When a phone clip is rolled on its bracket, friction must not turn the knob that locks it. A washer between knob and bracket has to turn with the clip instead.

- Clip's pivot: ends in a 7.5 mm square with 1 mm corner radii, standing 1.2 mm above the seat.
- Seat: plastic, in a round recess 16.4 mm across and 1.2 mm deep, with a 10.25 mm hole in its middle.
- Knob: plastic, with a flat foot 10.8 mm across. It must press on the washer, never on the pivot or the bracket.
- Clamping force: about 250 N.
- Visible from behind; indoor use.
- Needed: 20,000 a year.

The washer needs a square hole, a round edge and two flat faces. DC01 sheet, pierced and blanked in one stroke, gives all three, and the single stroke keeps hole and rim concentric. Tumbling takes off the burr that would cut into the plastic, and blackening suits the visible side.

It is 1.5 mm thick. That puts its outer face 0.3 mm above both the square and the recess's rim, so the knob touches nothing else.

The hole is 7.65 mm square, 0.15 mm over the pivot. Its corner radius of 0.8 mm is smaller than the pivot's 1 mm, so the flats carry the torque and the corners stay free. The corners still lie inside the knob's foot.

At 16 mm across, the washer turns freely in its recess and spreads the force over a ring nearly 3 mm wide round the bracket's hole.

CAD program (build123d, mm):

```python
"""Keyed washer."""

import math
from build123d import *

KEYED_WASHER = (16, 1.5)
KEYED_HOLE = (7.65, 0.8)
ADD = Mode.ADD
CUT = Mode.SUBTRACT
WAY = {"X": Vector(1, 0, 0), "Y": Vector(0, 1, 0), "Z": Vector(0, 0, 1)}


def rise(length, angle):
    return length * math.tan(math.radians(angle))


def both(half):
    return (-half, half)


def across(axis, at):
    """The sketch plane square to an axis: (y, z) across X, (x, z) across Y, (x, y) across Z."""
    return {"X": Plane.YZ.offset(at), "Y": Plane.XZ.offset(-at), "Z": Plane.XY.offset(at)}[axis]


def outline(points):
    """A polygon; a third number rounds that corner."""
    if sum(a[0] * b[1] - b[0] * a[1] for a, b in zip(points, [*points[1:], points[0]])) < 0:
        points = points[::-1]
    with BuildSketch() as sketch:
        with BuildLine():
            Polyline(*[p[:2] for p in points], close=True)
        make_face()
        for radius in {p[2] for p in points if len(p) > 2 and p[2]}:
            corners = [Vector(*p[:2]) for p in points if p[2:] == (radius,)]
            fillet([v for v in sketch.vertices() if any((Vector(v) - c).length < 1e-6 for c in corners)], radius)
    return sketch.sketch


def prism(axis, points, start, end, draft=0, mode=ADD):
    """An outline extruded along an axis; it narrows from start by the draft."""
    extrude(across(axis, start) * outline(points), abs(end - start), WAY[axis] * math.copysign(1, end - start), taper=draft, mode=mode)


def slab(axis, u, v, start, end, radius=0, draft=0, mode=ADD):
    prism(axis, [(u[0], v[0], radius), (u[1], v[0], radius), (u[1], v[1], radius), (u[0], v[1], radius)], start, end, draft, mode)


def rod(axis, d, start, end, at=((0, 0),), draft=0, mode=ADD):
    """Round bosses or holes along an axis, d across at start."""
    length, base = abs(end - start), (Align.CENTER, Align.CENTER, Align.MIN)
    with Locations(*[Plane(across(axis, start).from_local_coords(p), z_dir=WAY[axis] * (end - start)) for p in at]):
        if draft:
            Cone(d / 2, d / 2 - rise(length, draft), length, align=base, mode=mode)
        else:
            Cylinder(d / 2, length, align=base, mode=mode)


(d, thick), (square, radius) = KEYED_WASHER, KEYED_HOLE
with BuildPart() as washer:
    rod("Z", d, 0, thick)
    slab("Z", both(square / 2), both(square / 2), 0, thick, radius, mode=CUT)

result = washer.part
```
